- Large gear of a two-speed toy gearbox, one on each of two parallel shafts 28.8 mm apart.
- Meshes with a nylon gear of 16 teeth: module 1, 20°, shifted out by 0.35 mm. It slides into mesh from the side.
- The two large gears overlap when seen along the shafts. Their middle planes come as near as 7.8 mm, and they must not touch.
- Hub on a cross axle (4.7 mm, 1.8 mm arms), gripping; hub faces 7.8 mm apart, with neighbours against both.
- In other models it also serves as a crank: it must take 4.7 mm snap pins on the 8 mm grid, each with a flange 6 mm wide and 0.7 mm thick, and cross axles off centre.
- Load: 275 N mm at stall. Dry, in the open.
- 40,000 a year.

The overlap decides the thickness. Only the centre and the four off-centre axle bosses, 8 mm out, are the full 7.8 mm wide; they stay short of the other gear's bosses. The pin bosses reach further and would meet their twins, so they are 6.2 mm wide and leave 1.6 mm between the gears.

A shift of 0.35 mm, matching the mate's, brings the pair to about 28.7 mm for the 28.8 mm shafts. The teeth are 3.7 mm wide and bevelled at both ends, so they slide into mesh.

There are twelve pin holes and five cross bores, with narrow slits across the outer four. Each pin hole is 5.66 mm from the nearest full-width boss, but the boss and the pin's flange need 3.35 + 3.0 = 6.35 mm, so at a plain hole the flange would land on the boss, 0.8 mm too high. Every pin hole therefore has a counterbore 6.2 mm wide at both ends, cut into those bosses 0.8 mm deep, down to the pin boss's face. It takes the 0.7 mm flange at one end and lets the pin's lip spring out at the other. Beside the axle's arms the counterbores leave 0.5 mm of wall, and 0.15 mm at the edge of the lead-in; the ribs that grip the axle lie deeper, in the middle 3.6 mm of the bore. A 1.8 mm web and four diagonal ribs carry the rim. The tooth load is only 275 / 20 = 14 N.

Acetal holds its size over 42.5 mm and runs dry on the nylon mate. The gate lies in a 0.5 mm pocket of the hub, clear of the neighbour's face. Beside the counterbore the pocket has room for a gate of 0.8 mm.

CAD program (CadQuery, mm):

```python
"""Gear 40."""

import math
import cadquery as cq

PITCH = 8.0
GAP = 0.1  # each face stands this far inside the grid
HOLE_D = 4.9
SEAT_D, SEAT_DEPTH = 6.2, 0.8  # a pin hole's counterbore
AXLE_D, AXLE_ARM = 4.7, 1.8  # cross axle
AXLE_GRIP = 0.02  # a cross bore is this much narrower than the axle, and has crush ribs that hold if it comes out wide
BITE = 0.1  # a crush rib stands this far into the axle
GRIP_AT, GRIP_H, GRIP_FLANK, GRIP_RAMP = 1.55, 0.3, 0.2, 1.2
CRUSH_RIB = (0.05, 1.2, BITE)
LEAD_IN = 0.3
SLIT_W = 1.0
GATE_SINK = 0.5  # a pin gate on a face that runs or seats is sunk by the height of its stub
UNIT = PITCH - 2 * GAP  # a gear's hub or a beam is one unit wide
BUSH_D = 7.4
MODULE, PRESSURE = 1.0, 20
LARGE_Z = 40
SPUR_SHIFT = 0.35  # fills the 28.8 mm between the shafts
BACKLASH = 0.1  # off each tooth's thickness
TOOTH_W = 3.7
TOOTH_BEVEL, TIP_BEVEL = 0.4, 0.7  # the ends of the teeth that slide into mesh
WEB_W = 1.8
RIM_T = 1.5
BOSS_D = 6.7
PIN_BOSS_W = UNIT - 2 * SEAT_DEPTH  # as long as a standard hole between its counterbores
RIB_W = 1.4
LARGE_FRAME, LARGE_FRAME_R, LARGE_SLIT_L = 19.0, 3.5, 13.0


def polar(radius, degrees):
    return radius * math.cos(math.radians(degrees)), radius * math.sin(math.radians(degrees))


def grid(cols, rows):
    """Points 8 mm apart in columns and rows, centred on the origin."""
    return [((i - (cols - 1) / 2) * PITCH, (j - (rows - 1) / 2) * PITCH) for i in range(cols) for j in range(rows)]


def cross(arm, span, z):
    a, r = arm / 2, span / 2
    end = math.sqrt(r**2 - a**2)
    return (
        cq.Workplane("XY", origin=(0, 0, z))
        .moveTo(end, -a)
        .threePointArc((r, 0), (end, a))
        .lineTo(a, a)
        .lineTo(a, end)
        .threePointArc((0, r), (-a, end))
        .lineTo(-a, a)
        .lineTo(-end, a)
        .threePointArc((-r, 0), (-end, -a))
        .lineTo(-a, -a)
        .lineTo(-a, -end)
        .threePointArc((0, -r), (a, -end))
        .lineTo(a, -a)
        .close()
    )


def grips(wide, long, bite):
    """Four ramped ribs on the flats of the arms that lie along X."""
    foot_w, foot_l = wide + 2 * GRIP_FLANK, long + 2 * GRIP_RAMP
    y = bite - (AXLE_ARM + GRIP_H) / 2
    return (
        cq.Workplane("XY")
        .pushPoints([(-GRIP_AT, y), (GRIP_AT, y)])
        .wedge(foot_w, GRIP_H, foot_l, GRIP_FLANK, GRIP_RAMP, foot_w - GRIP_FLANK, foot_l - GRIP_RAMP)
        .mirror("XZ", union=True)
    )


def cross_bore(length):
    """The bore for a cross axle, along Z about the origin, with a lead-in at each mouth and ribs that grip."""
    arm, span = AXLE_ARM - AXLE_GRIP, AXLE_D - AXLE_GRIP
    mouth = cross(arm + 2 * LEAD_IN, span + 2 * LEAD_IN, -length / 2).extrude(LEAD_IN + GAP, taper=45)
    return (
        cross(arm, span, -length / 2)
        .extrude(length)
        .union(mouth)
        .union(mouth.mirror("XY"))
        .cut(grips(*CRUSH_RIB))
    )


def hub_gate_pocket(length):
    """Sinks one of the four lobes between a cross bore's arms, at the upper end of a hub; the gate lies there."""
    side = BUSH_D / 2 - AXLE_ARM / 2
    corner = (AXLE_ARM / 2 - GAP, AXLE_ARM / 2 - GAP, length / 2 - GATE_SINK)
    return cq.Workplane("XY", origin=corner).box(side, side, GATE_SINK, centered=False)


def teeth(count, shift=0.0, backlash=BACKLASH, addendum=0.9, dedendum=1.25):
    """An involute gear's outline."""
    angle = math.radians(PRESSURE)
    pitch = MODULE * count / 2
    base, tip, root = pitch * math.cos(angle), pitch + MODULE * (addendum + shift), pitch - MODULE * (dedendum - shift)
    thickness = MODULE * (math.pi / 2 + 2 * shift * math.tan(angle)) - backlash

    def half(radius):
        roll = math.acos(min(base / radius, 1))
        return math.degrees(thickness / (2 * pitch) + math.tan(angle) - angle - math.tan(roll) + roll)

    middle = root + 0.45 * (tip - root)
    outline = cq.Workplane("XY").moveTo(*polar(root, -half(root)))
    for k in range(count):
        at, ahead = 360 * k / count, 360 * (k + 1) / count
        outline = (
            outline.threePointArc(polar(middle, at - half(middle)), polar(tip, at - half(tip)))
            .lineTo(*polar(tip, at + half(tip)))
            .threePointArc(polar(middle, at + half(middle)), polar(root, at + half(root)))
            .lineTo(*polar(root, ahead - half(root)))
        )
    return outline.close().val()


def rim_radius(count, shift):
    return MODULE * (count / 2 + shift - 1.25) - RIM_T


def webbed(count, shift=0.0, addendum=0.9):
    """A toothed rim on a thin web; the teeth slide into mesh and are bevelled at both ends."""
    full = teeth(count, shift=shift, addendum=addendum)
    end = teeth(count, shift=shift, backlash=BACKLASH + 2 * TOOTH_BEVEL, addendum=addendum - TIP_BEVEL / MODULE)
    face, flank = TOOTH_W / 2, TOOTH_W / 2 - TOOTH_BEVEL
    sections = [
        section.moved(cq.Location((0, 0, z)))
        for z, section in ((-face, end), (-flank, full), (flank, full), (face, end))
    ]
    radius = rim_radius(count, shift)
    return (
        cq.Workplane(obj=cq.Solid.makeLoft(sections, True))
        .cut(cq.Workplane("XY").cylinder(TOOTH_W, radius))
        .union(cq.Workplane("XY").cylinder(WEB_W, radius))
    )


holes = [(x, y) for x, y in grid(4, 4) if min(abs(x), abs(y)) < PITCH]
crosses = [polar(PITCH, 90 * k) for k in range(4)]

piece = webbed(LARGE_Z, SPUR_SHIFT)
rib = cq.Workplane("XY").box(2 * rim_radius(LARGE_Z, SPUR_SHIFT) + RIM_T, RIB_W, TOOTH_W)
for turn in (45, -45):
    piece = piece.union(rib.rotate((0, 0, 0), (0, 0, 1), turn))

frame = cq.Workplane("XY").box(LARGE_FRAME, LARGE_FRAME, PIN_BOSS_W).edges("|Z").fillet(LARGE_FRAME_R)
pin_bosses = cq.Workplane("XY").pushPoints(holes).circle(BOSS_D / 2).extrude(PIN_BOSS_W / 2, both=True)
hubs = cq.Workplane("XY").pushPoints([(0, 0), *crosses]).circle(BOSS_D / 2).extrude(UNIT / 2, both=True)
piece = piece.union(frame).union(pin_bosses).union(hubs).cut(hub_gate_pocket(UNIT))

# the pins' flanges and lips need room in the full-width bosses, down to the pin bosses' faces
for z in (PIN_BOSS_W / 2, -UNIT / 2):
    piece = piece.cut(
        cq.Workplane("XY", origin=(0, 0, z)).pushPoints(holes).circle(SEAT_D / 2).extrude(SEAT_DEPTH)
    )

pin_holes = cq.Workplane("XY").pushPoints(holes).circle(HOLE_D / 2).extrude(UNIT / 2, both=True)
slits = (
    cq.Workplane("XY")
    .polarArray(PITCH, 0, 360, 4)
    .slot2D(LARGE_SLIT_L, SLIT_W, 90)
    .extrude(UNIT / 2, both=True)
)
piece = piece.cut(pin_holes).cut(slits)

bore = cross_bore(UNIT)
for x, y in [(0, 0), *crosses]:
    piece = piece.cut(bore.translate((x, y, 0)))

result = piece
```
